Children stack and turn a robot's chest on this lid, which closes the cup-shaped waist below it. Taking the centre of the lid's outer face as datum, the cup offers a recess 38.3 mm across with a 0.7 mm wide ledge 1.5 mm down once the lid is welded flush with the rim, and its own fittings leave 19.7 mm of depth free in the middle; the chest bears on a central pad 16 mm across with up to 110 N. A magnet roller, 6 mm across and 5 mm long, must lie close behind the face and be free to roll over, held by a cap with a 10.4 mm flange and an 8.1 mm plug 1 mm long, and it may not escape in an 850 mm drop. Yearly need: 100,000.

A flat face is what the chest turns on, so the lid is a plain disc, 38 mm across and 1.5 mm thick, injection moulded in ABS. Cell, ribs and weld bead stand on the inner side.

The load lands in the middle while the support is at the edge. Six ribs, 6 mm high, therefore run from the magnet cell out to 17.5 mm radius and stiffen the disc. The cell is a tube of 8.4 mm bore, wider than the roller's 7.8 mm diagonal, and the cap leaves it 8 mm deep, so the roller can turn over to meet either pole. Only 1 mm of plastic covers it.

A 0.3 mm bead runs round near the edge, over the cup's ledge, for an ultrasonic weld. Lid and bead together are 1.8 mm high, and the weld melts the bead down until the lid lies flush in the 1.5 mm recess. A 0.3 mm chamfer eases the outer edge. The cell and its cap reach about 11 mm inward, well inside the free 19.7 mm.

The part in CadQuery (millimetres):

```python
"""Waist lid, drawn upside down: its outer face lies on z = 0, centred on the origin, and z points down into the cup."""

import math
import cadquery as cq

WALL = 1.5  # thickness of the disc
DRAFT = 0.5  # degrees
RIB = 0.95
ROOT_R = 0.4  # the roots of ribs and cell
LEAD_IN = 0.3  # chamfer of the outer edge
BEAD_H, BEAD_TIP, BEAD_FLANK = 0.3, 0.15, 30  # energy director of 60 degrees
SKIN = 1.0  # plastic over the roller
CELL = (8.4, 8.3)  # bore, and depth before the cap's weld takes BEAD_H of it: just larger than the roller's diagonal, so that it tumbles and still centres the chest on the waist
TUBE_WALL = 1.0  # round cells
CAP_PLUG = 1.0
TUBE_RIBS = 6
LID_R = 19
LID_RIB_H = 6
LID_RIB_R = 17.5
SLOPE = math.tan(math.radians(DRAFT))
BEAD_ROOT = BEAD_TIP + 2 * BEAD_H * math.tan(math.radians(BEAD_FLANK))
LEDGE = WALL + BEAD_H
TUBE_D = CELL[0]
TUBE_END = SKIN + CELL[1] + CAP_PLUG - BEAD_H


def cell_tube(reach, rib_h):
    """The wall of a round magnet cell, tied to its floor by ribs that run out to reach."""
    height = TUBE_END - SKIN
    rib_height = WALL + rib_h - SKIN
    floor = cq.Workplane("XY", origin=(0, 0, SKIN))
    tube = floor.circle(TUBE_D / 2 + TUBE_WALL + SLOPE * height).extrude(height, taper=DRAFT)
    ribs = (
        cq.Workplane("XY", origin=(0, 0, SKIN))
        .polarArray((TUBE_D / 2 + reach) / 2, 180 / TUBE_RIBS, 360, TUBE_RIBS)
        .rect(reach - TUBE_D / 2, RIB + 2 * SLOPE * rib_height)
        .extrude(rib_height, taper=DRAFT)
    )
    return tube.union(ribs)


def cell_bore():
    height = TUBE_END - SKIN
    return (
        cq.Workplane("XY", origin=(0, 0, SKIN))
        .circle(TUBE_D / 2 - SLOPE * height)
        .extrude(height, taper=-DRAFT)
        .faces("<Z")
        .edges()
        .fillet(ROOT_R)
    )


def bead(r):
    """A round ridge, r from the axis to its middle."""
    return (
        cq.Workplane("XZ")
        .polyline(
            [
                (r - BEAD_ROOT / 2, WALL),
                (r + BEAD_ROOT / 2, WALL),
                (r + BEAD_TIP / 2, LEDGE),
                (r - BEAD_TIP / 2, LEDGE),
            ]
        )
        .close()
        .revolve(360, (0, 0), (0, 1))
    )


def with_cell(blank, rib_r, bead_r):
    """A round blank with a ribbed cell and a weld bead on its inner face."""
    lid = blank.union(cell_tube(rib_r, LID_RIB_H))
    inner_face = lid.faces("|Z").faces(">Z[1]").val()
    lid = lid.newObject(inner_face.innerWires()).edges().fillet(ROOT_R)
    return lid.union(bead(bead_r)).cut(cell_bore())


blank = cq.Workplane("XY").circle(LID_R).extrude(WALL).faces("<Z").edges().chamfer(LEAD_IN)

result = with_cell(blank, LID_RIB_R, LID_R - BEAD_ROOT / 2)
```
